This block closes the far end of a clean-room belt axis and guides the slide that tensions the belt. Measured from the body's end face (x inward), centreline (y) and base underside (z), the base butts at x 13, with M5 at y ±44.5, z 6.5 and 29, and 4 mm dowels at y ±35, z 6; the end cap lies on x 0, with M3 at y ±43, z 18 and 60; the slide is 46 x 23, centred at z 59.8, and its 37 mm pulley, 24 wide, turns at x 28.5 and moves 3 mm outward; side covers rest at z 79.5 (M3, x 6.5, y ±40), their skirts hang outside y ±48.5 from z 44.5 up, and their inner edges lie at y ±29.5; a 0.1 mm strip must slide at z 82.5 under a clamp (M4, x 5.5, y ±20); M4 bumpers seat at x 29, y ±31, z 52.5, and once they are squeezed by 6 mm the carriage's lugs (y ±24.5 to ±38, z 61 to 77.5) must stop at x 29 too; and a 13.2 mm suction fitting projects 2 mm inward at y 39, z 41. The belt presses 1,640 N through the cap, bumpers push 3.4 kN outward, and 400 are needed yearly.

The block has to guide a slide, take bumper blows and locate on the base, so I mill it from 6061-T6 plate: inner face, outer face, then top. The wall is 13 mm thick.

The window is 46.1 x 23.1 mm, 0.1 mm over the slide. Two horns stand 16 mm inward beside it. They guide the slide's flanks, bring the bumper seats to x 29 and stop the carriage's lugs there. Above and below the window a 3 mm deep recess, 32 mm high, clears the pulley's flanges when the slide is drawn right back; without it they would cut about 2 mm into the wall.

One dowel enters a reamed hole and the other a slot that points at it, so their spacing may vary. Four counterbored M5 screws hold the block. The bumpers push above them all and tilt it about its lower edge, so each upper screw takes up to 3,400 x 52 / (2 x 28.5) = 3.1 kN, or 220 MPa. That is the bumpers' push alone: with the full load at more than about 0.7 m/s the lugs strike the horns too, higher up, and what the screws then take is still to be worked out. Two bosses 0.3 mm high hold the clamp off the 0.1 mm strip, which stays free to slide. A 9 mm suction bore opens to 14 mm for the fitting's end.

CAD program (FreeCAD, mm):

```python
"""Idler end block. The idler carrier slides in a window between two horns, which carry the bumpers and stop the carriage's lugs."""

import math
import FreeCAD as App
import Part
from FreeCAD import Vector

PITCH = {3: 0.5, 4: 0.7, 5: 0.8, 6: 1, 8: 1.25}
CLEAR = {3: 3.4, 4: 4.5, 5: 5.5}
COUNTERBORE = {4: (8, 4.5), 5: (9.5, 5.5)}  # diameter and depth for ISO 4762 heads
DOWEL_D = 4
DOWEL_HOLE = 5.5
DOWEL_SLOT = (6, 4.04)  # length and width, for the second dowel of a pair
REAM_STOCK, REAM_SHORT = 0.2, 1  # the drill before a reamer is this much smaller, and goes this much deeper
SMALL_LEAD_IN = 0.3
STROKE = 1300
BODY_L = STROKE + 226
BODY_W = 102
BODY_H = 83
SIDE = BODY_W / 2
BLOCK_T = 13
BLOCK_Z = 0.5  # end blocks and caps stand clear of the machine bed
CARRIAGE_X = 100
OVERTRAVEL = (10, 20)  # from the ends of the stroke to the bumpers
SQUEEZE = 6  # of the bumpers, until the carriage's lugs meet the end blocks; nothing else touches before
LAP_Z, WALL_Z = 44, 57  # the side cover laps the wall between these
END_SCREWS = [(y, z) for y in (-44.5, 44.5) for z in (6.5, 29)]
END_DOWELS = [(-35, 6), (35, 6)]
SKIRT_T = 2.5
ROOF_T = 3.5
LAP_Y, ROOF_Z = SIDE - SKIRT_T, BODY_H - ROOF_T
RECESS_Y = 36.5
SLOT_Y, RIM_Z = 29.5, 81.5
TAPE_T = 1
STRIP_Z = RIM_Z + TAPE_T
BOSS_D = 8
BOSS_H = 0.3
ROOF_SCREW_X, ROOF_SCREW_Y = 6.5, 40
CLAMP_L = 11
CLAMP_SCREW_Y = 20
AT5 = {"pitch": 5, "land": 0.61, "back": 0.89, "tooth": (1.81, 1.25, 1.2, 1.2), "width": 20}
MAIN_TEETH = 18
IDLER_TEETH = 22
MAIN_R, IDLER_R = [teeth * AT5["pitch"] / (2 * math.pi) for teeth in (MAIN_TEETH, IDLER_TEETH)]
SHAFT_Z = 63
IDLER_Z = SHAFT_Z + MAIN_R - IDLER_R  # the upper run, which the carriage grips, lies level
MAIN_FACE = 21
FLANGE_T = 1.5
MAIN_HALF = MAIN_FACE / 2 + FLANGE_T
PULLEY_GAP = 1  # beside each flange
TRUNK_X = 57
CHEEK_X = 71
CHAMBER_Y = MAIN_HALF + PULLEY_GAP
WINDOW_R = 4.5
CAP_SCREWS = [(y, z) for y in (-43, 43) for z in (18, 60)]
CAP_THREAD = 8.5
ROOF_THREAD = 8
CLAMP_THREAD = 8
BLOCK_PLAY, TONGUE_PLAY, BLOCK_R = 0.3, 0.5, 3
BUMPER_Y = 31
BUMPER_Z = 52.5
BUMPER_THREAD = 8.5
BUMPER_L = CHEEK_X - TRUNK_X + SQUEEZE  # 20; a pair stops the full load from about 0.7 m/s
CARRIER_W = 46
CARRIER_H = 23
CARRIER_CHAMFER = 3.5
CARRIER_PLAY, CARRIER_GAP = 0.1, 2 * CHAMBER_Y + 0.2
CARRIER_WAY_R = CARRIER_CHAMFER  # the chamfers clear the window's round corners
IDLER_RELIEF_H, IDLER_RELIEF_DEEP = 32, 3
HORN_Y, HORN_Z = 38, (46, 75)
HORN_X = BODY_L - (CARRIAGE_X + STROKE + OVERTRAVEL[1] + TRUNK_X + BUMPER_L)  # from the end of the body
ELBOW_Y = -39
ELBOW_Z = 41
PORT_BORE = 9
PORT_RELIEF = (14, 3)
PX = Vector(1, 0, 0)
NX = Vector(-1, 0, 0)
PZ = Vector(0, 0, 1)


def mirrored(half):
    return half + [(-u, v) for u, v in reversed(half)]


def drill_depth(d, thread):
    return thread + 3 * PITCH[d]


def hole(point, normal, d, depth):
    """A drill that goes in at a point on a face that looks along the normal."""
    return Part.makeCylinder(d / 2, depth, Vector(*point), normal * -1)


def tapped(point, normal, d, thread):
    return [hole(point, normal, d, thread),
            hole(point, normal, d - PITCH[d], drill_depth(d, thread))]


def pilot(d):
    return round(d - REAM_STOCK, 1)


def reamed(point, normal, d, depth):
    return [hole(point, normal, d, depth),
            hole(point, normal, pilot(d), depth + REAM_SHORT)]


def slot(x, y, z, length, width, depth):
    """A slot along y, sunk from x towards the body's end."""
    r = width / 2
    h = length / 2 - r
    a, b = Vector(x, y - h, z - r), Vector(x, y + h, z - r)
    c, d = Vector(x, y + h, z + r), Vector(x, y - h, z + r)
    wire = Part.Wire([
        Part.LineSegment(a, b).toShape(),
        Part.Arc(b, Vector(x, y + h + r, z), c).toShape(),
        Part.LineSegment(c, d).toShape(),
        Part.Arc(d, Vector(x, y - h - r, z), a).toShape(),
    ])
    return Part.Face(wire).extrude(Vector(-depth, 0, 0))


def dowel_seats(block, x, dowels):
    """A reamed hole locates the piece. The second dowel only keeps it from turning, and lies in a slot that points at the first."""
    first, second = dowels
    tools = reamed((x, *first), PX, DOWEL_D, DOWEL_HOLE)
    tools.append(slot(x, *second, *DOWEL_SLOT, DOWEL_HOLE))
    block = block.cut(tools)
    reach = DOWEL_SLOT[0] / 2 + 0.1
    mouths = [e for e in block.Edges
              if abs(e.CenterOfMass.x - x) < 1e-3
              and any(abs(e.CenterOfMass.y - y) < reach and abs(e.CenterOfMass.z - z) < reach for y, z in dowels)]
    return block.makeChamfer(SMALL_LEAD_IN, mouths)


def counterbored(point, normal, d, through):
    return [hole(point, normal, CLEAR[d], through),
            hole(point, normal, *COUNTERBORE[d])]


def rounded_bar(x0, x1, width, height, r):
    """A bar along x with round corners, centred on the idler."""
    bar = Part.makeBox(x1 - x0, width, height, Vector(x0, -width / 2, IDLER_Z - height / 2))
    return bar.makeFillet(r, [e for e in bar.Edges if e.BoundBox.XLength > 1])


def end_block(boss=0.0):
    """What both end blocks share: the body's section, and the fixings for base, cap, side covers and strip. boss: under the strip clamp."""
    wide = LAP_Y - BLOCK_PLAY
    section = mirrored([(SIDE, BLOCK_Z), (SIDE, LAP_Z), (wide, LAP_Z), (wide, ROOF_Z), (SLOT_Y - TONGUE_PLAY, ROOF_Z), (SLOT_Y - TONGUE_PLAY, STRIP_Z)])
    points = [Vector(0, y, z) for y, z in section]
    block = Part.Face(Part.makePolygon(points + points[:1])).extrude(Vector(BLOCK_T, 0, 0))
    block = block.makeFillet(BLOCK_R, [
        e for e in block.Edges
        if e.BoundBox.XLength > 1 and abs(e.CenterOfMass.y) > RECESS_Y and e.CenterOfMass.z > WALL_Z])
    block = dowel_seats(block, BLOCK_T, END_DOWELS)

    clamp_screws = [(CLAMP_L / 2, s * CLAMP_SCREW_Y, STRIP_Z + boss) for s in (-1, 1)]
    if boss:
        block = block.fuse([hole(p, PZ, BOSS_D, boss) for p in clamp_screws]).removeSplitter()

    tools = []
    for y, z in END_SCREWS:
        tools += counterbored((0, y, z), NX, 5, BLOCK_T)
    for y, z in CAP_SCREWS:
        tools += tapped((0, y, z), NX, 3, CAP_THREAD)
    for s in (-1, 1):
        tools += tapped((ROOF_SCREW_X, s * ROOF_SCREW_Y, ROOF_Z), PZ, 3, ROOF_THREAD)
    for p in clamp_screws:
        tools += tapped(p, PZ, 4, CLAMP_THREAD)
    return block.cut(tools)


wide, high = (CARRIER_W + CARRIER_PLAY) / 2, (CARRIER_H + CARRIER_PLAY) / 2
block = end_block(BOSS_H)

horns = [
    Part.makeBox(HORN_X - BLOCK_T, HORN_Y - wide, HORN_Z[1] - HORN_Z[0], Vector(BLOCK_T, y, HORN_Z[0]))
    for y in (-HORN_Y, wide)
]
block = block.fuse(horns).removeSplitter()

block = block.cut(rounded_bar(0, BLOCK_T, 2 * wide, 2 * high, CARRIER_WAY_R))
# room for the idler's flanges when it is drawn right back
block = block.cut(rounded_bar(BLOCK_T - IDLER_RELIEF_DEEP, BLOCK_T, CARRIER_GAP, IDLER_RELIEF_H, WINDOW_R))

tools = []
for s in (-1, 1):
    tools += tapped((HORN_X, s * BUMPER_Y, BUMPER_Z), PX, 4, BUMPER_THREAD)
# suction passage
elbow = (0, -ELBOW_Y, ELBOW_Z)
tools += [hole(elbow, NX, PORT_BORE, BLOCK_T), hole(elbow, NX, *PORT_RELIEF)]
block = block.cut(tools)

result = block.removeSplitter()
Part.show(result)
```
